The rover's gripper arm is a 30 mm aluminium tube whose angle a diver's mate sets by hand between dives. This part grips the tube and lets it be tilted and locked.

Datum is the pivot: an M5 bolt across two 3 mm sheet cheeks that stand 40 mm apart. A second M5 bolt, 16 mm behind it along the arm, runs in a 12° arc slot in both cheeks and locks the angle. The tube's axis passes 27 mm above both bolts, square to them. Its bare length reaches from 30 mm behind the pivot to 16 mm ahead. Behind that a zinc anode, 12 mm across and 7 mm high, is screwed to the tube; ahead of it lies a rubber boot. Bolt heads on the plate below come up to 15.7 mm under the pivot.

A knock at the jaws puts 15 N·m on the mount. The tube must also come out, and turn about its own axis for setting. Seawater and sand; 20 a year. It must not scratch the tube's anodising.

Acetal does not corrode against the aluminium tube or mark its coating, so the clamp is milled from an acetal block, 32 mm long along the arm.

It is 40 mm wide at the bottom to fill the gap between the cheeks. Two plain 5.2 mm holes take the bolts there. The block ends 9 mm below them, which keeps its corners off the bolt heads as the arm tilts.

Above is the 30 mm bore, slit at the top by 6 mm. Two ears, 30 mm across together, carry two M5 pinch screws 16 mm apart: clearance in one ear, thread in the other, so no nuts are needed. Slackening them frees the tube to turn. Once its anode is unscrewed, it also slides out forwards.

At an end of the slot the lock bolt bears 15 / 0.016 = 940 N, only 4.7 MPa over its 40 mm hole. In between, friction on both cheeks has to hold. At a coefficient of 0.2 that takes about 2.3 kN in the lock bolt. Acetal creeps, so the bolts want retightening.

CAD program (FreeCAD, mm):

```python
"""Gripper clamp.

z runs along the tube's axis towards the jaws, and y up from the bolts to the tube; the pivot lies at y = -27, z = -24.
"""

import FreeCAD as App
import Part
from FreeCAD import Vector

X = Vector(1, 0, 0)
Z = Vector(0, 0, 1)
CLEAR = {2.5: 2.7, 3: 3.4, 4: 4.5, 5: 5.5, 6: 6.6}


def plain(at, along, d, depth):
    return Part.makeCylinder(d / 2, depth + 1, at - along, along)


CAN_D = 30
ARM_CLAMP_Z, ARM_CLAMP_W, ARM_CLAMP_LOW, ARM_EAR = (-47, -15), 40, -36, (30, 30)
ARM_PIVOT, ARM_LOCK = Vector(ARM_CLAMP_W / 2, -27, -24), Vector(ARM_CLAMP_W / 2, -27, -40)
ARM_BOLT_HOLES = [plain(p, -X, 5.2, ARM_CLAMP_W + 1) for p in (ARM_PIVOT, ARM_LOCK)]
ARM_PINCH_AT, ARM_SLIT = [Vector(-ARM_EAR[0] / 2, 23, z) for z in (-39, -23)], 6
ARM_CLAMP_PINCH = [plain(p, X, CLEAR[5], ARM_EAR[0] / 2) for p in ARM_PINCH_AT] + [plain(p + X * ARM_EAR[0], -X, 5, ARM_EAR[0] / 2 - 1) for p in ARM_PINCH_AT]


def upright_edges(shape):
    return [e for e in shape.Edges if len(e.Vertexes) == 2 and abs(e.Vertexes[0].Z - e.Vertexes[1].Z) > 1]


def arm_clamp_block():
    half, ear = ARM_CLAMP_W / 2, ARM_EAR[0] / 2
    side = [(half, ARM_CLAMP_LOW), (half, 10), (ear, 16), (ear, ARM_EAR[1])]
    points = [Vector(x, y, ARM_CLAMP_Z[0]) for x, y in side + [(-x, y) for x, y in reversed(side)]]
    outline = Part.Face(Part.makePolygon(points + points[:1]))
    block = outline.extrude(Z * (ARM_CLAMP_Z[1] - ARM_CLAMP_Z[0]))
    block = block.makeFillet(2, [e for e in upright_edges(block) if abs(e.CenterOfMass.y - side[2][1]) > 0.01])
    return block.makeFillet(7, [e for e in upright_edges(block) if abs(e.CenterOfMass.y - side[2][1]) < 0.01])


height = ARM_CLAMP_Z[1] - ARM_CLAMP_Z[0]
bore = Part.makeCylinder(CAN_D / 2, height + 2, Vector(0, 0, ARM_CLAMP_Z[0] - 1))
slit = Part.makeBox(ARM_SLIT, ARM_CLAMP_W, height + 2, Vector(-ARM_SLIT / 2, 0, ARM_CLAMP_Z[0] - 1))

clamp = arm_clamp_block().cut(bore).cut(slit)
for hole in ARM_BOLT_HOLES + ARM_CLAMP_PINCH:
    clamp = clamp.cut(hole)

result = clamp.removeSplitter()
Part.show(result)
```
